Each of a pool cleaner's two rollers needs a core that carries two glued foam sleeves with a 63 mm bore, which cover it from 13 to 162 mm on each side of the middle. The hubs at its ends plug in 15 mm deep with 57.3 mm spigots, have four slots 3.2 mm wide to take the drive, and their faces stand 325 mm apart; a rated 4.5 N m must pass from hub to core. A foam float 52 mm across fills the inside, no air may stay trapped under water, and the yearly need is 24,000.

The section is the same from end to end, so I extrude it in PVC, saw it to 324.6 mm and drill it in a jig. A moulded tube drawn from one end would need draft, and 0.6 degrees over this length takes 3.4 mm off the radius, so the sleeves would no longer fit. PVC also takes glue well and does not mind pool water.

The outside is 63 mm and the wall 2.5 mm. Four keys inside, 3 mm wide and 2.5 mm high, enter the hubs' slots and pass the torque: 4.5 N m at a radius of 27.6 mm is 163 N, or 41 N a key. Over a contact of 2.1 x 15 mm that is 1.3 MPa. The keys leave 53 mm between them, enough for the float.

Four 5 mm holes in the middle, in the 26 mm gap between the sleeves, let the tube flood and drain.

The part in FreeCAD (millimetres):

```python
"""Roller tube. It floods and drains by four holes between the foam sleeves.."""

import FreeCAD as App
import Part
from FreeCAD import Vector

FOAM_OUT = 162
TUBE_D, TUBE_T, TUBE_KEYS, FLOOD_D = 63, 2.5, 4, 5
TUBE_KEY_W, TUBE_KEY_H, TUBE_END = 3, 2.5, FOAM_OUT + 0.3

O, X, Z = Vector(0, 0, 0), Vector(1, 0, 0), Vector(0, 0, 1)
base = Vector(0, 0, -TUBE_END)

tube = Part.makeCylinder(TUBE_D / 2, 2 * TUBE_END, base)
tube = tube.cut(Part.makeCylinder(TUBE_D / 2 - TUBE_T, 2 * TUBE_END, base))

key = Part.makeBox(
    TUBE_KEY_H + 1, TUBE_KEY_W, 2 * TUBE_END,
    Vector(TUBE_D / 2 - TUBE_T - TUBE_KEY_H, -TUBE_KEY_W / 2, -TUBE_END),
)
keys = [key.rotated(O, Z, i * 360 / TUBE_KEYS) for i in range(TUBE_KEYS)]
tube = tube.multiFuse(keys).removeSplitter()

flood = Part.makeCylinder(FLOOD_D / 2, TUBE_D, O, X)
for i in range(TUBE_KEYS):
    tube = tube.cut(flood.rotated(O, Z, (i + 0.5) * 360 / TUBE_KEYS))

result = tube
Part.show(result)
```
